- Carries the reducer and motor of a robot's wrist joint, so that both are built up and belted on the bench.
- Datum: wrist axis on the plate's inner face, x toward the elbow, y up.
- Reducer, on the axis and inside: Ø80, centring hub 44, twelve M3 on 74, the first at 15°.
- Motor, inside at x = 75: pilot 30, four M4 on 46 at 45°. A toothed belt outside the plate joins two equal pulleys, and has no tensioner.
- Wrist casting: four M5 at (59, ±29) and (99, ±29); 4 mm dowels at (77, ±29). Its seat ends at x = 111 and is 70 high.
- Belt guard: three M3 at (−27, 0) and (46, ±17).
- Joint torque 43 N m at peak; belt pull about 80 N.
- 200 a year.

Reducer, motor and dowels must keep their places to each other, so I mill all of them in one setting from the inner face, in 6061.

The plate is 8 thick, so the M3 threads can run right through with 8 mm of grip. Round the reducer it is R 41, 1 mm more than the unit. From there it runs straight to two R 11 corners that match the casting's seat.

With no tensioner, the motor itself has to move. Its pilot and four screws sit in slots that allow 1.5 mm each way along the plate. The pilot's slot is 30.2 wide, so the shaft stays level with the wrist axis as it slides. The 44 bore is a close fit and centres the reducer.

CAD program (build123d, mm):

```python
"""Wrist side plate. Its inner face is z = 0 and z points outward, so y points down here; the plate is the same above and below the wrist axis."""

import math
from dataclasses import dataclass
from build123d import *

PITCH = {3: 0.5, 4: 0.7, 5: 0.8, 6: 1, 8: 1.25, 10: 1.5, 16: 1.5, 20: 1.5, 25: 1.5, 32: 1.5}
CLEAR = {3: 3.4, 4: 4.5, 5: 5.5, 6: 6.6, 8: 9, 10: 11, 12: 14}
TIGHT = 0.02  # a dowel's hole or a bearing's journal grips by this much, and a dowel's other hole is this much over
LEAD = 0.5  # lead-in chamfer


@dataclass(frozen=True)
class Plug:
    """Latching cable plug with two rows of contacts: width, height and length of its grip and of its nose."""
    grip: tuple
    nose: tuple


SMALL_PLUG = Plug((14, 10, 14), (12, 8, 8))
ENCODER_PLUG = Plug((17, 8, 12), (15, 6, 7))


@dataclass(frozen=True)
class Servo:
    """AC servo with brake and multi-turn encoder. Its flange face is z = 0, and the shaft points to +z."""
    watts: int
    frame: int
    corner: int  # across the corners
    pilot: int
    pcd: int
    screw: int
    flange: int
    shaft: int
    shaft_l: int
    key: int
    end_screw: int
    length: int
    brake_l: int
    encoder_l: int
    outlet: tuple  # width, length and height of the lead outlet, and how far from the motor's end its middle lies
    grams: int
    plug: Plug  # of the power and brake lead
    entry: int = 1  # the outlet looks toward the shaft (1), away from it (-1) or out from the flank (0)
    encoder_plug: Plug = ENCODER_PLUG
    flying: bool = False  # it has flying leads in place of sockets


@dataclass(frozen=True)
class Wave:
    """Hat-type strain wave unit. Its mounting face is z = 0, and the output looks to +z."""
    size: int
    ratio: int
    od: int
    ring_l: int
    pcd: int
    count: int
    screw: int
    out_d: int
    length: float
    out_pcd: int
    out_count: int
    dowel: tuple  # diameter and length of the pin that clocks the link to the output
    flex_d: int
    pilot: int
    hub: int
    seal: tuple  # outside and width of the lip seal on the hub
    cord: float
    grams: int


MOTOR_100 = Servo(100, 40, 53, 30, 46, 4, 5, 8, 25, 3, 3, 95, 21, 17, (14, 10, 6, 60), 600, SMALL_PLUG, -1, flying=True)
WAVE_17 = Wave(17, 80, 80, 17, 74, 12, 3, 60, 26.5, 54, 16, (3, 8), 42, 34, 18, (28, 5), 1, 570)
J5_MOTOR_X = 75
BELT_SLOT = 3
PAD_X = (46, 111)
PAD_H = 70
PAD_R = 11
SIDE_T, SIDE_R, SIDE_SCREWS, SIDE_DOWELS = 8, 41, [(x, z) for x in (59, 99) for z in (29, -29)], [(77, 29), (77, -29)]
J5_INPUT_D = 44
FAR_COVER_SCREWS = [(-27, 0), (46, 17), (46, -17)]
UP = Location()
DOWN = Rot(180, 0, 0)
NEAR = Rot(90, 0, 0)


def lift(z):
    return Pos(0, 0, z)


def spaced(count, first=0):
    return [first + 360 * k / count for k in range(count)]


def ring(place, pcd, angles):
    return [place * Rot(0, 0, a) * Pos(pcd / 2, 0, 0) for a in angles]


def motor_screws(place, motor):
    return ring(place, motor.pcd, spaced(4, 45))


@dataclass
class Holes:
    """Like holes. Each place lies at a mouth, with its z out of the metal. kind: drill, flat, ream, tap or sink."""
    name: str
    places: list
    d: float
    depth: float
    kind: str = "drill"
    through: bool = False
    fine: float = 0  # the pitch, if it isn't the coarse one

    @property
    def pitch(self):
        return self.fine or PITCH[self.d]

    @property
    def drill(self):
        if self.kind == "tap":
            return round(self.d - self.pitch + 0.001, 1)
        return round(self.d - 0.2, 1) if self.kind == "ream" else self.d

    @property
    def drilled(self):
        if self.through or self.kind not in ("tap", "ream"):
            return self.depth
        return self.depth + (2 * self.pitch if self.kind == "tap" else 0.6)


def clearance(name, places, screw, depth):
    return Holes(name, places, CLEAR[screw], depth, through=True)


def cut(*groups):
    """Takes these holes out of the part that is being built."""
    for holes in groups:
        with Locations(holes.places):
            if holes.kind == "sink":
                Cone(0, holes.d / 2, holes.d / 2, align=(Align.CENTER, Align.CENTER, Align.MAX), mode=Mode.SUBTRACT)
            else:
                Cylinder(holes.d / 2, holes.depth, align=(Align.CENTER, Align.CENTER, Align.MAX), mode=Mode.SUBTRACT)
            if holes.drilled > holes.depth:
                Cylinder(holes.drill / 2, holes.drilled, align=(Align.CENTER, Align.CENTER, Align.MAX), mode=Mode.SUBTRACT)


def broken(outline):
    """An outline of (r, z) corners; a third number chamfers that corner."""
    points = []
    for before, here, after in zip(outline[-1:] + outline[:-1], outline, outline[1:] + outline[:1]):
        size = here[2] if len(here) > 2 else 0
        for other in (before, after) if size else (after,):
            share = size / math.dist(here[:2], other[:2])
            points.append((here[0] + (other[0] - here[0]) * share, here[1] + (other[1] - here[1]) * share))
    return points


def turned(outline, place=UP, mode=Mode.ADD):
    """Revolves an (r, z) outline about the z of place."""
    with BuildSketch(Plane(place * NEAR)) as section:
        Polygon(*broken(outline), align=None)
    revolve(section.sketch, Axis(place.position, Plane(place).z_dir), mode=mode)


def seat(d, depth, place, lead=LEAD):
    """A bore with a lead-in, from the face at place down."""
    turned([(0, -depth), (d / 2, -depth), (d / 2, -lead), (d / 2 + lead, 0), (0, 0)], place, Mode.SUBTRACT)


def belted(circles):
    """The sketch that a band encloses round (u, v, radius) circles, which are listed anticlockwise."""
    def normal(a, b):
        return math.atan2(b[1] - a[1], b[0] - a[0]) - math.acos((a[2] - b[2]) / math.dist(a[:2], b[:2]))

    def rim(circle, angle):
        return circle[0] + circle[2] * math.cos(angle), circle[1] + circle[2] * math.sin(angle)

    with BuildSketch() as sketch:
        with BuildLine():
            for before, here, after in zip(circles[-1:] + circles[:-1], circles, circles[1:] + circles[:1]):
                start, end = normal(before, here), normal(here, after)
                ThreePointArc(rim(here, start), rim(here, start + (end - start) % math.tau / 2), rim(here, end))
                Line(rim(here, end), rim(after, end))
        make_face()
    return sketch.sketch


def wave_screws(wave, place, first=0):
    return ring(place, wave.pcd, spaced(wave.count, first))


SIDE_RING = Holes("J5 REDUCER", wave_screws(WAVE_17, lift(SIDE_T), 15), 3, SIDE_T, "tap", True)
SIDE_HOLES = clearance("HOUSING", [Pos(x, z, SIDE_T) for x, z in SIDE_SCREWS], 5, SIDE_T)
SIDE_PINS = Holes("DOWELS", [Pos(x, z, SIDE_T) for x, z in SIDE_DOWELS], 4 + TIGHT, SIDE_T, "ream", True)
SIDE_COVER = Holes("COVER", [Pos(x, z, SIDE_T) for x, z in FAR_COVER_SCREWS], 3, SIDE_T, "tap", True)
J5_MOTOR_SCREWS = motor_screws(Pos(J5_MOTOR_X, 0, 0), MOTOR_100)


def side_outline():
    rear, half = PAD_X[1] - PAD_R, PAD_H / 2 - PAD_R
    return belted([(0, 0, SIDE_R), (rear, -half, PAD_R), (rear, half, PAD_R)])


def side_slots():
    """The motor slides in these to tension the belt."""
    with BuildSketch() as slots:
        with Locations((J5_MOTOR_X, 0)):
            SlotCenterToCenter(BELT_SLOT, MOTOR_100.pilot + 0.2)
        with Locations([(place.position.X, place.position.Y) for place in J5_MOTOR_SCREWS]):
            SlotCenterToCenter(BELT_SLOT, CLEAR[4])
    return slots.sketch


with BuildPart() as plate:
    extrude(side_outline(), amount=SIDE_T)
    extrude(side_slots(), amount=SIDE_T, mode=Mode.SUBTRACT)
    seat(J5_INPUT_D, SIDE_T, DOWN)
    cut(SIDE_RING, SIDE_HOLES, SIDE_PINS, SIDE_COVER)

result = plate.part
```
